- Core of a laser head: holds two lenses and carries the modules above and below.
- Datum: the beam, z up; x points away from the robot. Sizes in mm.
- Lenses: two mounts 38 across and 12 long, stacked, the upper one's top at z=50. Clear beam: 30.
- Collimator on z=54: spigot 38, 4 long; four M4 on 68, at 45°.
- Window module below z=-27: a neck 67 square, corners 9, enters 2; M4 screws from below at x ±19, y ±29.
- Support plate on x=-39: M6 at y ±28, z -19 and 36.
- Water at 4 bar, M5 fittings: in at (24,-39,28), out at (39,14,28). Purge gas must reach the space under the lenses.
- Load: the other modules, a few kilograms.
- 400 a year.

Lens alignment and cooling both favour one solid block, so it is milled from 6061-T6, which conducts heat well and needs no tooling at 400 a year. The block is 78 mm square and 80.8 high.

One 38 mm bore, 27.8 deep from the top, takes both mounts and the collimator's spigot. All three share an axis. The spigot holds the lenses down. Mounts and spigot add up to 12 + 12 + 4 = 28, so a bore 28 deep clamps nothing, and a small error in any length leaves the lenses loose. The top face therefore lies at z=53.8 and the bore's floor at z=26, which puts the upper mount's top at z=50; the collimator, at z=54, stops 0.2 short of the top face and its screws clamp the mounts, as long as the errors in length add up to less than 0.2. Below it a 32 mm bore lets the beam through.

The water way is two straight drillings that meet beside the lenses. The long one passes 2.9 mm from the lens bore, close enough to cool it, and a screw closes its far end. A further M5 port leads purge gas in under the lenses and can be plugged.

The seat for the module below is 67.3 mm square, so its neck can shift by 0.15 mm either way to centre the nozzle. The part is tumbled.

CAD program (OpenSCAD, mm):

```openscad
// Head body. Holds both lenses, and carries the other modules.

$fn = 96;

eps = 0.01;
LEAD_IN = 0.5;
PITCH = [[3, 0.5], [4, 0.7], [5, 0.8], [6, 1], [8, 1.25]];
HEAD_SIDE = 78;
BEAM_BORE = 32;
NIP = 0.2;  // the top face lies this far below the collimator, so that its screws clamp the lens mounts
HEAD_CORNER = 6;
HEAD_BOTTOM = -27;
HEAD_TOP = 54 - NIP;
// the window module's square neck enters this body from below, with this play across
MODULE_NECK = 67;
NECK_CORNER = 9;
NECK_DEPTH = 2;
NECK_PLAY = 0.3;
MODULE_SCREWS = [for (u = [-19, 19], v = [-29, 29]) [u, v]];
BARREL_M = 4;
BARREL_PCD = 68;
BARREL_COUNT = 4;
BARREL_START = 45;
HEAD_SCREWS = [for (u = [-28, 28], v = [-19, 36]) [u, v]];
LENS = 38;
LENS_CELL = 12;
// two drillings meet beside the lenses
outlet = [HEAD_SIDE / 2, 14, 28];
inlet = [24, -HEAD_SIDE / 2, 28];
// screws close the long drilling, and a purge port under the lenses
BODY_PLUGS = [inlet + [0, HEAD_SIDE, 0], [-13, HEAD_SIDE / 2, 10]];

seat = HEAD_BOTTOM + NECK_DEPTH;

// Rotations that turn +z to the outward direction of a face
UP = [0, 0, 0];
DOWN = [180, 0, 0];
RIGHT = [0, 90, 0];
LEFT = [0, -90, 0];
FRONT = [90, 0, 0];
BACK = [-90, 0, 0];

module rounded_square(side, corner) {
    offset(r = corner) square(side - 2 * corner, center = true);
}

// A milled round seat with a lead-in, from z = 0 down.
module fitted_bore(d, depth) {
    translate([0, 0, -depth]) cylinder(d = d, h = depth + eps);
    translate([0, 0, -LEAD_IN])
        cylinder(d1 = d, d2 = d + 2 * (LEAD_IN + eps), h = LEAD_IN + eps);
}

// Tapped holes. With `port` the core hole runs on to that depth.
module tap(way, points, m, depth, port = 0) {
    pitch = lookup(m, PITCH);
    core = port > 0 ? port : depth + 2 * pitch;
    for (point = points)
        translate(point) rotate(way) {
            translate([0, 0, -depth]) cylinder(d = m, h = depth + eps);
            translate([0, 0, -core]) cylinder(d = m - pitch, h = core);
        }
}

difference() {
    translate([0, 0, HEAD_BOTTOM])
        linear_extrude(HEAD_TOP - HEAD_BOTTOM) rounded_square(HEAD_SIDE, HEAD_CORNER);

    // neck seat
    translate([0, 0, HEAD_BOTTOM - eps])
        linear_extrude(NECK_DEPTH + eps) rounded_square(MODULE_NECK + NECK_PLAY, NECK_CORNER);

    // beam bore
    translate([0, 0, seat - 1]) cylinder(d = BEAM_BORE, h = HEAD_TOP - seat + 2);

    // two mounts and the spigot, less the nip
    translate([0, 0, HEAD_TOP]) fitted_bore(LENS, 2 * LENS_CELL + 4 - NIP);

    // barrel bolts
    tap(UP, [for (k = [0 : BARREL_COUNT - 1])
        let (t = BARREL_START + 360 * k / BARREL_COUNT)
        [BARREL_PCD / 2 * cos(t), BARREL_PCD / 2 * sin(t), HEAD_TOP]], BARREL_M, 12);

    // module screws
    tap(DOWN, [for (p = MODULE_SCREWS) [p.x, p.y, seat]], 4, 10);

    // head screws
    tap(LEFT, [for (p = HEAD_SCREWS) [-HEAD_SIDE / 2, p.x, p.y]], 6, 12);

    // water drillings and plugs
    tap(RIGHT, [outlet], 5, 6, port = outlet.x - inlet.x);
    tap(FRONT, [inlet], 5, 6, port = HEAD_SIDE / 2 + 1);
    tap(BACK, BODY_PLUGS, 5, 12, port = HEAD_SIDE / 2);
}
```
